This pin carries 16 A from the sprung sleeve of an industrial outlet to a 2.5 mm² fine-stranded core, and 60,000 are needed a year. The sleeve takes a 5 mm round pin whose tip stands 36.5 mm in front of a nylon carrier; the carrier's hole is 5.15 mm across and 7 mm long, countersunk to 5.8 at the back, where the pin is pushed in after wiring. Behind the carrier the pin will be buried in plastic and may reach 16 mm back from the carrier's front face, and it must not be drawn forwards out of its hole when the cord is tugged with 80 N.

Every feature is round and on one axis, so the pin is turned from bar. C260 brass conducts well enough and is ductile enough for the barrel to be crimped without cracking.

The 5 mm shank ends in a 2 mm nose radius that finds the outlet's sleeve. The seat is turned to 5.2 mm, with a 0.5 mm lead-in, and takes the knurl that grips the carrier. Behind it a 6.8 mm collar, 1.5 thick, stops on the carrier and carries any forward pull; it also gives the punch something to press on, and comes out of 7 mm bar.

The crimp barrel is 4.2 mm outside with a 2.4 mm bore, 6 deep. Its section is π/4 × (4.2² - 2.4²) = 9.3 mm². This brass has about 28% of copper's conductivity, so the barrel equals 9.3 × 0.28 = 2.6 mm² of copper, just over the core's 2.5, and should not be made thinner. The whole pin is 52 mm long.

CAD program (CadQuery, mm):

```python
"""Live pin, with z from the mouth of the plug's shroud toward the cord: the carrier's front face is at z = 37, the back of the pin's hole at z = 44."""

import cadquery as cq

SHROUD_L = 37
LIVE_D = 5
LIVE_TIP = 0.5
NOSE_SHARE = 0.4
BOSS_END = 44
SEAT_OVER = 0.2
SEAT_LEAD = 0.5
COLLAR_OVER = 1.8
COLLAR_T = 1.5
BARREL_D, BARREL_BORE, BARREL_DEPTH, PIN_END = 4.2, 2.4, 6, 52.5


def pin_form(d, tip):
    """Shank, knurled seat, collar and crimp barrel."""
    seat, collar = (d + SEAT_OVER) / 2, (d + COLLAR_OVER) / 2
    nose = NOSE_SHARE * d
    return (
        cq.Workplane("XZ")
        .moveTo(0, tip)
        .lineTo(d / 2 - nose, tip)
        .tangentArcPoint((d / 2, tip + nose), relative=False)
        .lineTo(d / 2, SHROUD_L)
        .lineTo(seat, SHROUD_L + SEAT_LEAD)
        .lineTo(seat, BOSS_END)
        .lineTo(collar, BOSS_END)
        .lineTo(collar, BOSS_END + COLLAR_T)
        .lineTo(BARREL_D / 2, BOSS_END + COLLAR_T)
        .lineTo(BARREL_D / 2, PIN_END)
        .lineTo(0, PIN_END)
        .close()
        .revolve(360, (0, 0, 0), (0, 1, 0))
    )


d = LIVE_D
tip = LIVE_TIP

result = pin_form(d, tip).faces(">Z").workplane(origin=(0, 0, PIN_END)).hole(BARREL_BORE, BARREL_DEPTH)
```
